Water at 25 °C stands in an 840 W chiller's round plastic tank while air of up to 35 °C is drawn past it, and this part must slow the heat that leaks in through the wall. Measured from the tank's foot and axis, the outside grows from 223.7 mm across at the foot to 229.4 mm at 273 mm up; hose outlets stick out of the wall up to 37 mm high, screw bosses under the rim begin at 274 mm, air filters stand 131 mm from the axis on both sides, and a flat electrics cover stands 125 mm ahead of it. The part carries no load, goes on before the tank is fitted in the case, and is needed 3,000 times a year.

A slightly conical tank can be wrapped with a flat strip if the strip stretches. I use closed-cell foam, which does not soak up damp from the air. A steel-rule die cuts it as a plain rectangle, and it is wound round the tank with its ends glued together.

The strip is 225 mm high and sits from 42 to 267 mm above the tank's foot. It passes 5 mm over the outlets and stops 7 mm under the screw bosses, so it needs no cut-outs. It is sized for the tank's diameter at its lower edge, 224.5 mm, and stretches by about 2% at the top, which holds it tight.

Six millimetres of thickness leave the air a way past the filters and the electrics cover. With foam of about 0.04 W/mK and 10 K across it, the leak is 0.04 × 0.163 m² × 10 / 0.006 = 11 W, little beside the 840 W that the chiller removes.

CAD program (OpenSCAD, mm):

```openscad
// Tank jacket, round the tank's axis. Its lower edge is at z = 0, which is 42 mm above the tank's foot.
// RIM_Z and JACKET_Z are heights above the ground that the chiller stands on.

$fn = 360;

T = 1.21;  // the case's steel floor, on which the tank stands
FOOT_H = 12;
DECK = FOOT_H + T;
TANK_R = 109;
TANK_WALL = 3;
TANK_DRAFT = 0.6;
TANK_SKIRT = 13;
RIM_Z = 300;
TANK_H = RIM_Z - DECK;
MOUTH_R = TANK_R + (TANK_H - TANK_SKIRT - TANK_WALL) * tan(TANK_DRAFT);
JACKET_T = 6;
JACKET_Z = 55;
JACKET_H = 225;

// Inside, at the height z over the deck.
function tank_radius(z) = MOUTH_R - (TANK_H - z) * tan(TANK_DRAFT);

JACKET_R = tank_radius(JACKET_Z - DECK) + TANK_WALL;
JACKET_ANGLE = 359;

module foam() {
    rotate_extrude(angle = JACKET_ANGLE)
        translate([JACKET_R, 0])
            square([JACKET_T, JACKET_H]);
}

foam();
```
